A winch spool pays 3 mm cord in and out, often slack. This guard must keep the turns in their groove and lead the cord out. Make 200 a year; there is no money for a mould.

Datum: the bulkhead face it screws to, s outward; angles anticlockwise seen from outside, from the line between shaft and guide roller.

- Screws: three M3 on an 18.5 mm radius at 0, 120 and 240°. The bulkhead's recess is 66 mm across up to s 15; at 60, 180 and 300° screw tips stand up to 1.2 mm into it. Its rim is 75 mm across outside, down to a flange at s 7.5.
- Spool: 43 mm across with cord, s 7 to 37. Its 21 mm hub runs on down to s 1, above a 28 mm bearing that lies flush with the datum. It goes in endwise, wound, with the cord's tail already led out. The cord leaves anticlockwise.
- Guide roller: 10 x 18 on a 5 x 30 pin, 29 mm from the shaft, centred at s 26. Its load reaches 480 N.
- Pinch roller: rubber, 12 x 16, on a like pin; it must press on the wound cord.
- Beyond the roller, the cord heads anywhere from 22 to 82°.
- Cap: 40 mm outside and 37.8 mm inside radius at the rim, s 7.5, narrowing 1° a side; end wall at s 42.8; side opening 49.6 mm wide at the rim, narrowing 3° a side, up to s 39.3.

A close cage, a curved cord channel and two roller pockets in one piece would need a mould with several slides. Powder-printed PA12 makes them without tools.

The cage's bore is 44 mm, 0.5 mm off the cord all round, so a 3 mm turn can't climb over its neighbour. The pinch roller sits 10° ahead of the point where the cord leaves and bites 0.6 mm into the turns. The spool can then push slack cord out, and a blunt wedge beyond that point strips it off.

The channel is 4.4 mm wide and opens into a fan covering the cord's directions. A notch runs from it to the mouth, so the tail can slide in as the wound spool follows.

The guide roller's fork is 18.6 mm wide. The cord runs up to 6 mm off the roller's middle, so one cheek can take 77% of the 480 N, 370 N. On the thinner cheek, 3.7 mm, that presses the pin hole with 20 MPa, which PA12 bears twice over. Both pin holes are blind, and the cap's end wall keeps the pins in. The outlet block fills the cap's opening with 0.3 mm of play.

CAD program (build123d, mm):

```python
"""Right spool guard. Its z is the brief's s + 106, and points outward; x runs from the shaft to the guide roller."""

from math import acos, cos, degrees, radians, sin, tan
from build123d import *

UP = (Align.CENTER, Align.CENTER, Align.MIN)


def rounded(corners):
    """A face within corners (x, y, radius)."""
    with BuildSketch(mode=Mode.PRIVATE) as outline:
        Polygon(*[corner[:2] for corner in corners], align=None)
        for x, y, radius in corners:
            if radius:
                fillet(outline.vertices().sort_by_distance((x, y, 0))[0], radius)
    return outline.face()


CORD_Y, CORD_D = 132, 3
AXIAL_ANGLES = (0, 120, 240)
TUBE_D = 80
SPOOL_BEARING = (12, 28, 8)
WEB_Z = 106
FLANGE_END = 113.5
BULKHEAD_END = 121
RECESS_D = 66
GUARD_SCREW_R = 18.5
WINDING_D = 40
FLANGE_D = WINDING_D + CORD_D  # flush with the cord, so that the guard stands 0.5 over the turns and keeps them in their groove when slack
GUARD_GAP, GUARD_D, GUARD_BASE, GUARD_END, FORK_FROM, FORK_HEEL, OUTLET_ARC, NOTCH_WIDE = 0.5, 50, 3, 145, BULKHEAD_END + 0.3, 116, 42, 49
ROLLER_R, ROLLER_D, ROLLER_LONG, ROLLER_PIN, ROLLER_PIN_Z = 29, 10, 18, (5, 30), 118.3  # the cord sweeps 15 of the roller's length as it winds
OUTLET_FAN, OUTLET_PLAY, ROLLER_WAY, ROLLER_PLAY = (22, 82), 0.7, 30, 0.3  # the directions in which the cord can leave, and the one that the roller goes in from
WEDGE_AT = 14.5  # from the tangent to the blunt tip of the wedge that strips slack cord off the spool
PINCH_D, PINCH_LONG, PINCH_BITE, PINCH_AHEAD, PINCH_CHEEK = 12, 16, 0.6, 10, 11  # a rubber roller presses the turns into their groove just ahead of the tangent, so the spool feeds slack cord out
PINCH_R = (FLANGE_D + PINCH_D) / 2 - PINCH_BITE
CAP_END = 151
CAP_WALL = 2.2
DIMPLE_D = 32
DRAFT, SHUT_OFF = 1, 3  # degrees: the slope of the cap's wall, and of its opening's sides
TAPER = tan(radians(DRAFT))
ROLL = (ROLLER_D + CORD_D) / 2
LEAVE_ANGLE = -degrees(acos((WINDING_D / 2 - ROLL) / ROLLER_R))
PINCH_ANGLE = round(LEAVE_ANGLE) - PINCH_AHEAD


def axial(angle, r, z):
    return Rot(0, 0, angle) * Pos(r, 0, z)


def sector(inner, outer, start, end):
    at = lambda r, angle: (r * cos(radians(angle)), r * sin(radians(angle)))
    arc = lambda r, a, b: Edge.make_three_point_arc(at(r, a), at(r, (a + b) / 2), at(r, b))
    return Face(Wire([arc(outer, start, end), Edge.make_line(at(outer, end), at(inner, end)), arc(inner, end, start), Edge.make_line(at(inner, start), at(outer, start))]))


CLEAR = {3: 3.4, 4: 4.5, 5: 5.5}


def cap_notch(play):
    """The opening in the cap's side that the guard's outlet fills."""
    with BuildPart(mode=Mode.PRIVATE) as notch:
        with BuildSketch(Plane.XY.offset(FLANGE_END)):
            with Locations((DIMPLE_D / 2, 0)):
                Rectangle(TUBE_D / 2 - 12, NOTCH_WIDE + 2 * play, align=(Align.MIN, Align.CENTER))
        extrude(amount=GUARD_END + play - FLANGE_END, taper=SHUT_OFF)
        fillet(notch.edges().group_by(Axis.Z)[-1].filter_by(Axis.X), 1.5 + play)
    return notch.part


def cord_room():
    """A channel from the spool's tangent to the roller, and a fan from there to the cap's side."""
    beside = lambda angle, off, along=0: (Pos(ROLLER_R) * Rot(0, 0, angle) * Pos(along, -off)).position
    tangent = lambda r, along: (Rot(0, 0, LEAVE_ANGLE) * Pos(r, along)).position
    half = CORD_D / 2 + OUTLET_PLAY
    outer, inner = ROLL + half, ROLL - half
    corners = [Vector(), tangent(FLANGE_D / 2 + GUARD_GAP - 0.1, 0), beside(LEAVE_ANGLE + 90, outer), beside(OUTLET_FAN[0], outer, 20), beside(OUTLET_FAN[1], inner, 24), beside(OUTLET_FAN[1], inner),
               beside(LEAVE_ANGLE + 90, inner), tangent(WINDING_D / 2 - half, WEDGE_AT), tangent(0, WEDGE_AT)]
    return rounded([(p.X, p.Y, 0) for p in corners])


bore, fork, skin = FLANGE_D / 2 + GUARD_GAP, ROLLER_LONG + 2 * ROLLER_PLAY, TUBE_D / 2 - CAP_WALL
rim = lambda z: TUBE_D / 2 - TAPER * (z - FLANGE_END)
with BuildPart() as cage:
    with BuildSketch(Plane.XZ):
        Polygon((skin, FLANGE_END + 0.3), (TUBE_D / 2, FLANGE_END + 0.3), (rim(GUARD_END), GUARD_END), (bore, GUARD_END), (bore, FORK_FROM), (skin, FORK_FROM), align=None)
    revolve(axis=Axis.Z)
    add(cap_notch(0), mode=Mode.INTERSECT)
    extrude(Pos(0, 0, WEB_Z) * sector(bore - 1, TUBE_D, -OUTLET_ARC, OUTLET_ARC), CAP_END, dir=(0, 0, 1), mode=Mode.INTERSECT)
    with BuildSketch(Plane.XY.offset(WEB_Z)):
        Circle(GUARD_D / 2)
        add(sector(bore, GUARD_D / 2 + GUARD_BASE, PINCH_ANGLE, 0))  # behind the cord's way to the roller
        with Locations(axial(PINCH_ANGLE, PINCH_R, 0)):
            Circle(PINCH_CHEEK / 2)
    extrude(amount=GUARD_END - WEB_Z)
    with BuildSketch(Plane.XY.offset(WEB_Z)):
        add([sector(bore, RECESS_D / 2 - 0.15, angle - 5, angle + 5) for angle in AXIAL_ANGLES])
    extrude(amount=FORK_FROM - WEB_Z)
    extrude(Pos(0, 0, FORK_HEEL) * sector(bore, RECESS_D / 2 - 0.15, -18, 18), FORK_FROM - FORK_HEEL, dir=(0, 0, 1))
    with Locations((0, 0, WEB_Z + GUARD_BASE)):
        Cylinder(bore, GUARD_END, align=UP, mode=Mode.SUBTRACT)
        Hole(SPOOL_BEARING[1] / 2 + 0.5)
        with PolarLocations(GUARD_SCREW_R, 3):
            Hole(CLEAR[3] / 2, GUARD_BASE + 1)
    with BuildSketch(Plane.XY.offset(CORD_Y)):
        add(cord_room())
        with Locations(Pos(ROLLER_R) * Rot(0, 0, ROLLER_WAY) * Pos(ROLLER_D)):
            SlotCenterToCenter(2 * ROLLER_D, ROLLER_D + 1)
    extrude(amount=fork / 2, both=True, mode=Mode.SUBTRACT)
    with BuildSketch(Plane.XY.offset(CORD_Y)):  # a notch in the mouth, which passes the cord's tail as the wound spool goes in
        add(cord_room())
        Rectangle(GUARD_D, 2 * WEDGE_AT, rotation=LEAVE_ANGLE, mode=Mode.INTERSECT)
    extrude(amount=GUARD_END - CORD_Y, mode=Mode.SUBTRACT)
    with BuildSketch(Plane(axial(PINCH_ANGLE, PINCH_R + PINCH_D / 2, CORD_Y))):
        SlotCenterToCenter(PINCH_D, PINCH_D + 2 * ROLLER_PLAY)
    extrude(amount=PINCH_LONG / 2 + ROLLER_PLAY, both=True, mode=Mode.SUBTRACT)
    with Locations((ROLLER_R, 0, GUARD_END), axial(PINCH_ANGLE, PINCH_R, GUARD_END)):
        Hole(ROLLER_PIN[0] / 2 + 0.15, GUARD_END - ROLLER_PIN_Z)

result = cage.part
```
